The owner works a cat toy with one button at the back, and this is the piece that the finger touches. It sits on a switch's 3.2 mm round stem, which ends 17.5 mm behind the axle and 5.9 mm above it and moves 0.25 mm at 1.6 N, and it comes out through a rounded hole of 10.6 × 6.6 mm whose sleeve begins 16 mm behind the axle and ends in a skin of 24 mm radius about the axle. Nothing may press the switch when nobody touches it, and a cat's claw must not pull the cap out; 60,000 a year.

A soft cap can hold itself on the stem, so it is pressed in silicone and needs neither clip nor glue.

- **Grip:** the blind hole is 2.8 mm for a 3.2 mm stem and takes in 3.4 mm of it.
- **Finger end:** 10 × 6 mm, which leaves 0.3 mm all round in the hole. It follows the body's curve and stands 0.8 mm proud, more than three times the travel, so a finger does not reach the skin before the switch clicks.
- **Flange:** 12.8 × 8.8 mm and 1.2 mm thick, too large for the hole, so a claw cannot draw the cap out. It stands 0.7 mm free of the sleeve. If it touched, the shell would hold the switch down.
- **Mould:** it parts behind the flange, and the sides narrow toward the finger end by 0.6° to release.

The part in FreeCAD (millimetres):

```python
"""Button cap. Silicone, on the switch's stem"""

import math
import FreeCAD as App
import Part
from FreeCAD import Vector

RIB_DRAFT = 0.6
GRIP = 0.2  # by this a soft piece is squeezed
ROOT_R = 0.5  # rounds the edge of the finger end
WAIST_R = 24
RIM_R = 26
BOARD_T = 1.6
BOARD_FRONT_Y = -10.1
BOARD_BACK_Y = BOARD_FRONT_Y + BOARD_T
SWITCH_Z = 5.9  # the stem's height above the axle
SWITCH_H = 26
STEM_D = 3.2
BUTTON_W = 10
BUTTON_H = 6
BUTTON_PROUD = 0.8
BUTTON_SEAT_Y = 16
BUTTON_RIM, BUTTON_RIM_T = 1.4, 1.2
BUTTON_RIM_Y = BUTTON_SEAT_Y - 0.7  # the flange stands free, so that the shell never holds the switch down


def tan(angle):
    return math.tan(math.radians(angle))


def slot(y, width, height):
    """The outline of a slot across Y at y, centred on the stem."""
    r = height / 2
    x = width / 2 - r
    low, high = SWITCH_Z - r, SWITCH_Z + r
    a, b = Vector(-x, y, low), Vector(x, y, low)
    c, d = Vector(x, y, high), Vector(-x, y, high)
    return Part.Wire([
        Part.LineSegment(a, b).toShape(),
        Part.Arc(b, Vector(x + r, y, SWITCH_Z), c).toShape(),
        Part.LineSegment(c, d).toShape(),
        Part.Arc(d, Vector(-x - r, y, SWITCH_Z), a).toShape(),
    ])


inset = (RIM_R - BUTTON_RIM_Y) * tan(RIB_DRAFT)
cap = Part.makeLoft([
    slot(BUTTON_RIM_Y, BUTTON_W, BUTTON_H),
    slot(RIM_R, BUTTON_W - 2 * inset, BUTTON_H - 2 * inset),
], True, True)
cap = cap.common(Part.makeCylinder(WAIST_R + BUTTON_PROUD, 2 * BUTTON_W, Vector(-BUTTON_W, 0, 0), Vector(1, 0, 0)))
finger_end = max(cap.Faces, key=lambda f: f.CenterOfMass.y)
cap = cap.makeFillet(ROOT_R, finger_end.Edges)

flange = Part.Face(slot(BUTTON_RIM_Y, BUTTON_W + 2 * BUTTON_RIM, BUTTON_H + 2 * BUTTON_RIM))
cap = cap.fuse(flange.extrude(Vector(0, -BUTTON_RIM_T, 0))).removeSplitter()

stem = Part.makeCylinder(STEM_D / 2 - GRIP, SWITCH_H, Vector(0, BOARD_BACK_Y + SWITCH_H, SWITCH_Z), Vector(0, -1, 0))
result = cap.cut(stem)
Part.show(result)
```
